On the right-hand jaw of a grapple, one lever has to serve two neighbours: the cylinder above the hinge and the timing link below it. It passes their forces into the jaw's cross tube.

Take the hinge axis as datum, x outward, y up.

- Hinge: 25 mm pin at (0, 0).
- Cylinder pin, 25 mm, at (−14, 70). This lever gets half of 49 kN.
- Link pin, 25 mm, at (6, −56). This lever gets half of 70 kN when a stone jams a jaw.
- Cross tube, 60 diameter, structural steel, centre at (70.6, 18.6). The jaw's curved skin comes down on its top and meets it at about 100°. From about 55° to 104° the tube stays free for the skin and its weld.

Along the hinge, 11.5 mm are free between the cylinder's eye and the link. All pins must line up with those of the other levers on the tube. One per grapple.

Three pins and a tube lie in one plane, so a flat plate does it: S355, 10 thick, cut by laser and welded to the tube. In the 11.5 mm gap it leaves room for both neighbours to move.

Of the two outer eyes, the link's is loaded more. With a radius of 25 round a 25 hole, 35 kN gives 35,000 / (25 × 10) = 140 MPa across the eye. The link pin ends flush with the plate, so its 1 mm chamfer and the lead-in on the other face leave 8.5 mm of its seat, which makes 35,000 / (25 × 8.5) = 165 MPa there. The cylinder's eye has a radius of 26, for 24.5 kN.

The torque has to get into the tube. The plate therefore reaches round it as a collar and stays open only on top, where the skin lands. This gives a long weld, instead of a short one on the near side. A hollow of radius 18 leads from the lower eye into the collar without a sharp corner.

The pin holes are reamed in the welded jaw, in line with the other levers, and have small lead-ins on both faces.

CAD program (CadQuery, mm):

```python
"""Double lever."""

from math import acos, atan2, cos, degrees, dist, hypot, radians, sin
import cadquery as cq


def polar(r, angle, about=(0, 0)):
    return about[0] + r * cos(radians(angle)), about[1] + r * sin(radians(angle))


TOP_EYE = (-14, 70)  # cylinder pin, from the hinge, outward and up
LOW_EYE = (6, -56)  # link pin of the right shell
PIN_BORE = 25
LEAD_IN = 0.5
WELD_PLAY = 0.4  # of a round piece in its laser-cut hole
BACK = (113, -42)
CHEEK_R = 110
NOSE_R, NOSE_ANGLE = 36, 125
NOSE = polar(CHEEK_R - NOSE_R, NOSE_ANGLE, BACK)
TUBE_D = 60
TUBE_HOLE = TUBE_D + WELD_PLAY
LUG_T, LUG_R, TOP_EYE_R, LOW_EYE_R = 10, 33, 26, 25
LUG_ROOT = [(*NOSE, 0), (62, 53, 0)]
LEVER_COLLAR = [(NOSE[0] - 2, NOSE[1] - 4, 38), (*polar(34, 55, NOSE), 0)]  # the levers reach round the tube, to bring their torque into it
LEVER_CROWN, LEVER_GUSSET = (45, 59, 16), (52, -42, -18)


def outline(plane, circles):
    """The wire of a band laid anticlockwise round circles (x, y, r): r < 0 is a hollow, r = 0 a sharp corner."""
    runs = []
    for (x0, y0, r0), (x1, y1, r1) in zip(circles, circles[1:] + circles[:1]):
        lean = (r0 - r1) / hypot(x1 - x0, y1 - y0)
        normal = degrees(atan2(y1 - y0, x1 - x0) - acos(lean if abs(lean) < 1 - 1e-9 else round(lean)))
        runs.append((polar(r0, normal, (x0, y0)), polar(r1, normal, (x1, y1)), normal))
    wire = plane.moveTo(*runs[-1][1])
    for (x, y, r), (_, _, before), (leave, end, after) in zip(circles, runs[-1:] + runs[:-1], runs):
        if r:
            middle = before + ((after - before) % 360 - 360 * (r < 0)) / 2
            wire = wire.threePointArc(polar(r, middle, (x, y)), leave)
        if dist(leave, end) > 1e-6:
            wire = wire.lineTo(*end)
    return wire.close()


circles = [(0, 0, LUG_R), (*LOW_EYE, LOW_EYE_R), LEVER_GUSSET]
circles += LEVER_COLLAR + LUG_ROOT
circles += [LEVER_CROWN, (*TOP_EYE, TOP_EYE_R)]
eyes = [(0, 0), TOP_EYE, LOW_EYE]

tube = (
    cq.Workplane("XY", origin=(0, 0, -LUG_T / 2))
    .moveTo(*NOSE)
    .circle(TUBE_HOLE / 2)
    .extrude(LUG_T)
)

result = (
    outline(cq.Workplane("XY", origin=(0, 0, -LUG_T / 2)), circles)
    .pushPoints(eyes)
    .circle(PIN_BORE / 2)
    .extrude(LUG_T)
    # The lead-in of the pin bores
    .edges(cq.selectors.RadiusNthSelector(0))
    .chamfer(LEAD_IN)
    .cut(tube)
)
```
